- The glossy black front of a gantry display: frames the screen, a warning lamp and a laser port.
- Datum: centre of the housing's flat front; x across, y up.
- The flat front is good to a radius of about 226.
- Screen: 244 × 164, centred, standing 3 mm proud of the housing.
- Lamp lens: an arc-shaped slot 76 wide on a 165 mm radius, its end centres 21° either side of straight down.
- Laser beam leaves at x = 0, y = 178.
- Housing screws M4, heads 9 mm, at x = ±20, y = ±210; they must be reachable with this part in place.
- No load beyond cleaning; disinfectant wipes.
- 15 a year.

This piece is all surface and outline, so it is cut from 3 mm black acrylic sheet, which brings its gloss with it and needs no paint. Three millimetres also brings it flush with the screen.

The disc is 440 mm across, 6 mm inside the edge of the housing's flat, so it can be bonded right out to its rim. Screen and lens each get 0.3 mm of gap all round. The screen's corners are cut with a 0.5 mm radius to follow its square outline. The laser shines through a 14 mm hole.

Four 9.5 mm holes let the housing's screw heads pass. The display can then be taken off for service without breaking the bond.

The weak place is between the lamp slot and the two lower screw holes, where 2.9 mm of acrylic remain. Bonded to the housing it carries nothing, but the loose sheet needs care in handling.

Acrylic does not stand every disinfectant wipe: many hold alcohol, which crazes and cracks it, first at cut edges that are under stress. The cut sheet is therefore annealed at 80 °C for two hours and cooled slowly before it is bonded, which relieves the stress in its edges. That does not make it proof against alcohol, so the display's cleaning instructions allow only alcohol-free disinfectant wipes.

The model, in CadQuery:

```python
"""Fascia."""

import math

import cadquery as cq


def grid(xs, ys):
    return [(x, y) for x in xs for y in ys]


def pair(size, centre=0):
    return (centre - size, centre + size)


def polar(radius, angle, centre=(0, 0)):
    a = math.radians(angle)
    return (centre[0] + radius * math.cos(a), centre[1] + radius * math.sin(a))


BEZEL_POSTS = grid(pair(20), pair(210))
SCREEN = (122, 82)  # half sizes
FASCIA_T, FASCIA_R, LAMP_DROP, PORT_RISE = 3, 220, 165, 178


def lamp_outline(grow):
    """Arc slot with round ends, below the screen."""
    start, end = -111, -69
    r = 76 / 2 + grow
    inner, outer = LAMP_DROP - r, LAMP_DROP + r
    return (
        cq.Workplane("XY")
        .moveTo(*polar(outer, start))
        .threePointArc(polar(outer, -90), polar(outer, end))
        .threePointArc(polar(r, end + 90, polar(LAMP_DROP, end)), polar(inner, end))
        .threePointArc(polar(inner, -90), polar(inner, start))
        .threePointArc(polar(r, start - 90, polar(LAMP_DROP, start)), polar(outer, start))
        .close()
    )


lamp = lamp_outline(0.3).extrude(FASCIA_T)
window = (
    cq.Workplane("XY")
    .rect(2 * (SCREEN[0] + 0.3), 2 * (SCREEN[1] + 0.3))
    .extrude(FASCIA_T)
    .edges("|Z")
    .fillet(0.5)
)

# Black acrylic, annealed at 80 °C after cutting and before bonding; alcohol-free wipes only
fascia = (
    cq.Workplane("XY")
    .circle(FASCIA_R)
    .extrude(FASCIA_T)
    .cut(lamp)
    .cut(window)
    .faces(">Z")
    .workplane(origin=(0, 0, FASCIA_T))
    .pushPoints([(0, PORT_RISE)])
    .hole(14)
    .pushPoints(BEZEL_POSTS)
    .hole(9.5)  # the display comes off by these screws
)

result = fascia
```
